Two parallel shafts in an AGV's lift must turn together, or the deck tilts. A rod on each side joins them; 600 a year.

- Joins two 16 mm pins, 318 mm apart, each on a 60 mm lever that swings 30° to either side of vertical.
- Each pin runs in a pressed-in bush, 18 mm outside and 12 long.
- The levers are forks with a 14 mm gap.
- Pull: up to 4.2 kN, if one rod takes the whole load. It is never pushed under load.
- A 42 mm tube crosses under each end; its top is 31 mm below the pin's centre at the closest.
- Any error in length goes straight into the level of the deck.
- Dry, indoor use.

A rod that is only pulled needs no depth against buckling, so a flat bar will do. I cut it by laser from 12.7 mm S355. That fills the 14 mm fork with 0.65 mm to spare on each side and covers the 12 mm bush.

The eyes are 30 mm across round an 18 mm hole. They are the weakest section: (30 − 18) × 12.7 = 152 mm², or 28 MPa at 4.2 kN. The bar between them is 22 mm wide, 279 mm², and stretches only 0.02 mm under that pull. An eye's 15 mm radius also stays well clear of the tube below.

Length matters more than strength. The laser leaves both holes undersize, and they are reamed in one jig at 318 mm, so all rods match and the deck stays level.

CAD program (CadQuery, mm):

```python
"""Tie rod."""

import cadquery as cq

T13 = 12.7
LIFT_X = 159
EYE_BUSH = 18
LINK_OUT = 15

length = 2 * LIFT_X
eyes = [(0, 0), (length, 0)]

bar = (
    cq.Workplane("XY")
    .center(length / 2, 0)
    .rect(length, 22)
    .extrude(T13)
)
ends = cq.Workplane("XY").pushPoints(eyes).circle(LINK_OUT).extrude(T13)
bores = cq.Workplane("XY").pushPoints(eyes).circle(EYE_BUSH / 2).extrude(T13)

result = bar.union(ends).cut(bores)
```
